The two decks of a satellite are sandwich panels, 750 mm square, with a 20 mm honeycomb core between 0.5 mm aluminium skins. Side panels are screwed against their edges, and honeycomb holds no thread. This part closes one edge and takes the screws.

- Screws: M5 x 35 through a 21 mm side panel. They stand 110 and 250 mm to each side of the edge's middle, halfway up the core.
- Each screw may see 830 N at launch, in pull or shear.
- The part's outer face is flush with the skins' edges.
- The four edges of a deck must be closed right into the corners.
- Both skins are bonded in one cure with whatever lies between them.
- Eight a year: four edges, two decks. One shape for all of them would spare the two fitters a mix-up.

The core's height fixes one size at 20. The screws reach 14 past the side panel, so 15 of depth gives them full thread, tapped right through. That makes a 20 x 15 flat bar, sawn from 6061-T6 and drilled in a jig.

The corners decide the length. Bars of the full 750 would collide, and mitres need four careful cuts. I make each one 735: it runs into the corner at one end and stops 15 short at the other, where the next bar's side fills the gap. The four chase each other round the deck, so all eight are alike.

The threads are therefore not centred on the bar. They are placed from the edge's middle, 375 from the long end.

One shape alone still leaves one mix-up open. A bar turned end for end fills its place just as well, but its threads then stand 15 off the screws, and after the cure the deck is spoilt. So the bonding jig holds each bar by screws in its two outer threads, 250 to each side of the edge's middle. A turned bar then runs 15 into the next one, and shows before anything is cured. Only all four turned together fit: they chase the other way round, and their threads are still in place.

Four screws at 830 N put 3.3 kN into two bonded faces of 735 x 15, or 0.15 MPa. The glue hardly notices.

The model, in CadQuery:

```python
"""Deck bar."""

import cadquery as cq

HALF, DECK_Z, TOP_Z = 375, 640, 1330
SKIN, CORE = 0.5, 20
PANEL = CORE + 2 * SKIN
FLOOR, CEILING = DECK_Z + PANEL, TOP_Z - PANEL
TALL_PANEL = 820
BAR = 15
WALL_R = 219  # inner edge of the shear walls
DECK_SCREWS, WALL_SCREWS, WALL_END_SCREWS = (-250, -110, 110, 250), (-240, 0, 240), (257, 337)
CORNER_SCREWS = (-300, -140, -50, 50, 140, 300)

INNER_H, OUTER_H = CEILING - FLOOR, TOP_Z - DECK_Z
END_BAR = (HALF - WALL_R) / 2 - BAR
EDGE_BARS = {"Deck bar": (-HALF, HALF - BAR, DECK_SCREWS), "Wall bar": (-INNER_H / 2, INNER_H / 2, WALL_SCREWS),
             "Wall end bar": (-END_BAR, END_BAR, [r - (WALL_R + HALF) / 2 for r in WALL_END_SCREWS]),
             "Left panel bar": (-OUTER_H / 2, OUTER_H / 2, (*WALL_SCREWS, -120, 120)),
             "Right panel bar": (-TALL_PANEL / 2, TALL_PANEL / 2, (*WALL_SCREWS, -120, 120)),
             "Back panel bar": (-OUTER_H / 2, OUTER_H / 2, CORNER_SCREWS)}  # from, to, threads
name = "Deck bar"  # the bonding jig holds it by its two outer threads

start, end, threads = EDGE_BARS[name]
bar = (
    cq.Workplane("XY", origin=(start, 0, 0))
    .box(end - start, BAR, CORE, centered=False)
    .copyWorkplane(cq.Workplane("XZ"))
    .pushPoints([(x, CORE / 2) for x in threads])
    .hole(5, BAR)
)

result = bar
```
